Design the driving gear on the servo motor that turns a robot's column.

- It meshes with a spur wheel of 88 teeth, module 3, 20° pressure angle, 28 mm wide. The two axes are 162 mm apart.
- The motor shaft has six splines: 26 mm minor diameter, 32 mm major, 6 mm wide. They run 29.5 mm from a shoulder to the shaft's end, which has a central thread.
- Measured from that shoulder, the wheel's teeth lie between 1 and 29 mm.
- Torque: up to 72 N m for two seconds, in both directions. Speed: up to 4,400 rpm.
- The gears run in synthetic oil of grade 150 in a closed room.
- The part must come off with the motor and go back without fitting work.
- Quantity: 60 a year.

The centre distance sets the teeth: 2 × 162 / 3 − 88 = 20. The pitch diameter is 60 mm and the outside 66.

At 72 N m the tooth force is 72 / 0.030 = 2.4 kN. Root stress is about 2,400 / (28 × 3 × 0.32) = 89 N/mm², which is low. The pitch line runs at 13.8 m/s, however, so wear and noise decide the material and finish: 16MnCr5, hobbed, case-hardened and ground on the flanks. The teeth are thinned by 0.12 mm for running play.

The part is 30 mm long. It overlaps the wheel by 1 mm on each side, and it stands 0.5 mm past the shaft's end, so a washer there clamps it against the shoulder.

The splines are broached right through. Between them and the tooth roots remain (52.5 − 32) / 2 = 10 mm of steel, so no separate hub is needed. The groove floors are arcs of 32 mm diameter and the lands between the grooves arcs of 26 mm, as an ISO 14 broach for 6 × 26 × 32 cuts them. Straight lines between the same corners would leave only √(32² − 6²) = 31.4 mm across the floors and 25.7 mm across the lands, and the shaft would not go in.

The model, in CadQuery:

```python
"""A1 pinion."""

import math
import cadquery as cq

LEAD_IN = 0.5
BACKLASH = 0.12

module, teeth = 3, 20
width = 30  # the splined seat
spline = (26, 32, 6)  # ISO 14, six splines: minor, major, width


def polar(r, angle):
    return r * math.cos(math.radians(angle)), r * math.sin(math.radians(angle))


def spline_profile(plane, spline):
    """The section of the splined bore; its groove floors and lands are arcs, as the broach cuts them."""
    minor, major, key = spline
    root, tip = (math.degrees(math.asin(key / d)) for d in (minor, major))
    profile = plane.moveTo(*polar(minor / 2, -root))
    for k in range(6):
        at = lambda d, a: polar(d / 2, 60 * k + a)
        profile = (
            profile.lineTo(*at(major, -tip))
            .threePointArc(at(major, 0), at(major, tip))
            .lineTo(*at(minor, root))
            .threePointArc(at(minor, 30), at(minor, 60 - root))
        )
    return profile.close()


def gear_profile(plane, module, teeth):
    pitch, pressure = module * teeth / 2, math.radians(20)
    base, root, tip = pitch * math.cos(pressure), pitch - 1.25 * module, pitch + module + 0.2
    involute = lambda a: math.tan(a) - a
    half = lambda r: math.degrees((math.pi * module / 2 - BACKLASH) / 2 / pitch + involute(pressure) - involute(math.acos(min(base / r, 1))))
    middle = (base + tip) / 2
    profile = plane.moveTo(*polar(root, -half(root)))
    for k in range(teeth):
        at = lambda r, side: polar(r, 360 * k / teeth + side * half(r))
        profile = (
            profile.lineTo(*at(base, -1))
            .threePointArc(at(middle, -1), at(tip, -1))
            .lineTo(*at(tip, 1))
            .threePointArc(at(middle, 1), at(base, 1))
            .lineTo(*at(root, 1))
            .lineTo(*polar(root, 360 * (k + 1) / teeth - half(root)))
        )
    return profile.close()


blank = cq.Workplane("XY").circle(module * (teeth + 2) / 2).extrude(width).faces("|Z").edges().chamfer(LEAD_IN)
gear = gear_profile(cq.Workplane("XY", origin=(0, 0, -1)), module, teeth).extrude(width + 2)
bore = spline_profile(cq.Workplane("XY", origin=(0, 0, -1)), spline).extrude(width + 2)

result = blank.intersect(gear).cut(bore)
```
